A router module hangs on its cutter's carriage by this one part, and is taken off and put back often. The carriage's ledge stands against the module's back plate. It is 7 mm thick at its top edge, and its far side slopes away at 15 degrees going down. The pocket behind it is 52 mm wide, 16 mm deep from the plate, and open for 16 mm below the ledge's top. Taking that top edge on the centre line as zero, the plate has M5 threads at x = ±16 and 4 mm dowels at x = ±6, all 7 mm up; the dowels stand out 9 mm. When the module is locked, the part is drawn down with 2 kN and must pull the plate tight to the carriage. 150 a year.

Pulling down has to become pulling in, so the lip's inner face is a 15 degree wedge, 15 mm high, matching the ledge. With friction of 0.15 on both faces, 2 kN down squeezes the ledge with about 3.4 kN.

The throat's roof stands 1 mm above the ledge's top, with the wedge face carried on up to it. A roof level with the top would land just as the wedge touches. A ledge only 0.1 mm thin needs 0.37 mm more travel, and there would be none, so the roof would take the 2 kN and the plate would stay loose. The 1 mm takes up 0.27 mm of ledge thickness, and with all of it used the lip's end is still 1 mm off the pocket's floor.

The lip is 7.3 mm thick and 48 mm wide at its root. With the squeeze acting 7 mm down, and so 8 mm below the roof, the bending stress is 3,400 × 8 / 423 = 64 MPa. Strength is easy; wear from repeated mounting is what picks tempered 42CrMo4, milled and blackened. The wedge is cut with the block on an angle plate.

The lip's ends taper over their lowest 7 mm, so the module finds the pocket when lowered by hand. Two M5 screws sit in counterbores 8.5 mm deep, leaving nothing proud in the pocket. The dowel holes are reamed 0.03 mm over size, so the hook slips on and off its pins.

CAD program (CadQuery, mm):

```python
"""Mounting hook."""

import math
import cadquery as cq

CLEAR = {3: 3.4, 4: 4.5, 5: 5.5, 6: 6.6}
COUNTERBORE = {3: 6, 4: 8, 5: 9.5, 6: 11}
SLIP = 0.03
HOOK_W = 48
HOOK_H = 20
HOOK_T = 14
HOOK_THROAT, HOOK_LIP_H, HOOK_WEDGE, HOOK_LEAD_H = 7, 14, 15, 7  # the lip's wedge draws the plate against the host; its ends lead in at the same angle
HOOK_PLAY = 1  # from the ledge's top up to the throat's roof, so that the wedge seats first on a thin ledge too
HOOK_SCREW_X, HOOK_PIN_X, HOOK_HOLE_Z = 16, 6, 7

HOOK_SLOPE = math.tan(math.radians(HOOK_WEDGE))

half, tip = HOOK_W / 2, HOOK_W / 2 - HOOK_LEAD_H * HOOK_SLOPE

profile = (
    cq.Workplane("YZ")
    .polyline([
        (0, HOOK_PLAY),
        (HOOK_THROAT - HOOK_PLAY * HOOK_SLOPE, HOOK_PLAY),
        (HOOK_THROAT + HOOK_LIP_H * HOOK_SLOPE, -HOOK_LIP_H),
        (HOOK_T, -HOOK_LIP_H),
        (HOOK_T, HOOK_H),
        (0, HOOK_H),
    ])
    .close()
    .extrude(half, both=True)
)
outline = (
    cq.Workplane("XZ")
    .polyline([
        (-tip, -HOOK_LIP_H),
        (tip, -HOOK_LIP_H),
        (half, HOOK_LEAD_H - HOOK_LIP_H),
        (half, HOOK_H),
        (-half, HOOK_H),
        (-half, HOOK_LEAD_H - HOOK_LIP_H),
    ])
    .close()
    .extrude(-HOOK_T)
)

hook = (
    profile.intersect(outline)
    .copyWorkplane(cq.Workplane("ZX", origin=(0, HOOK_T, 0)))
    # screws
    .pushPoints([(HOOK_HOLE_Z, x) for x in (-HOOK_SCREW_X, HOOK_SCREW_X)])
    .cboreHole(CLEAR[5], COUNTERBORE[5], 8.5)
    # dowels
    .pushPoints([(HOOK_HOLE_Z, x) for x in (-HOOK_PIN_X, HOOK_PIN_X)])
    .hole(4 + SLIP)
)

result = hook
```
